Behind a robot's arm, a slot in its shroud has to stay shut while the arm swings. This part is the moving lid. Its front is hinged to the arm and its rear is drawn up a ramp. One per robot, six a year.

Take the hinge axis as datum. The arm's lug has a 21 mm radius round it; keep 3 mm clear. At the rear, a 25.4 mm square bar is centred 824 mm behind and 32 mm above the hinge, its top leaning 21° backward. The bar has two M5 threads in its top, 223 mm apart. The ramp's crest lies 303 mm behind and up to 87 mm above the hinge. At the arm's lowest position the hinge sinks 11 mm further.

The slot is 291 mm wide. A side plate under each long edge carries hinge and guides. People will lean a hand on the lid, and it is wiped daily.

A straight lid from hinge to bar would cut through the ramp's crest, so the lid has to arch. One roll to an outside radius of 1,100 mm over 45.6° gives a rise of 86 mm. Its underside then clears the crest by 22 mm, and by about 15 with the arm at its lowest.

I use 4.76 mm 5052 sheet, which rolls cold without cracking and can be welded to the side plates. It is laser cut as a plain rectangle, rolled from its rear edge, then drilled.

The width is 287 mm, which leaves 2 mm on each side of the slot. At the front the underside passes 24 mm from the hinge axis, 3 mm outside the arm's lug. Two 5.5 mm holes near the rear edge take the screws into the bar, so bar and lid come apart for service.

The model, in CadQuery:

```python
"""Tail panel.

Drawn in the robot's frame, not from the hinge: x runs across the slot, y to the front and z up.
The hinge axis runs along x at y = 125.6, z = 5.4.
"""

import math
import cadquery as cq

THICK_SHEET = 4.76
CLEAR = {3: 3.4, 4: 4.5, 5: 5.5, 6: 6.6, 8: 9, 10: 11, 12: 13.5, 16: 17.5, 20: 22}
SLOT_X = (151, 442)
PANEL_X, PANEL_CENTRE, PANEL_R, PANEL_ENDS = (SLOT_X[0] + 2, SLOT_X[1] - 2), (-310, -973), 1100, (66, 111.6)  # the ends are angles about the centre


def polar(radius, degrees, centre=(0, 0)):
    return centre[0] + radius * math.cos(math.radians(degrees)), centre[1] + radius * math.sin(math.radians(degrees))


PANEL_BAR_ANGLE = PANEL_ENDS[1] - 0.6
PANEL_UP = (0, *polar(1, PANEL_BAR_ANGLE))
PANEL_SCREWS = [(x, 0) for x in (PANEL_X[0] + 32, PANEL_X[1] - 32)]

first, last = PANEL_ENDS
middle = (first + last) / 2
inside, outside = PANEL_R - THICK_SHEET, PANEL_R

panel = (
    cq.Workplane("YZ", origin=(PANEL_X[0], 0, 0))
    .moveTo(*polar(inside, first, PANEL_CENTRE))
    .threePointArc(polar(inside, middle, PANEL_CENTRE), polar(inside, last, PANEL_CENTRE))
    .lineTo(*polar(outside, last, PANEL_CENTRE))
    .threePointArc(polar(outside, middle, PANEL_CENTRE), polar(outside, first, PANEL_CENTRE))
    .close()
    .extrude(PANEL_X[1] - PANEL_X[0])
)

screw_plane = cq.Plane(origin=(0, *polar(PANEL_R, PANEL_BAR_ANGLE, PANEL_CENTRE)), xDir=(1, 0, 0), normal=PANEL_UP)
screw_holes = (
    cq.Workplane(screw_plane)
    .pushPoints(PANEL_SCREWS)
    .circle(CLEAR[5] / 2)
    .extrude(-(THICK_SHEET + 1))
)

result = panel.cut(screw_holes)
```
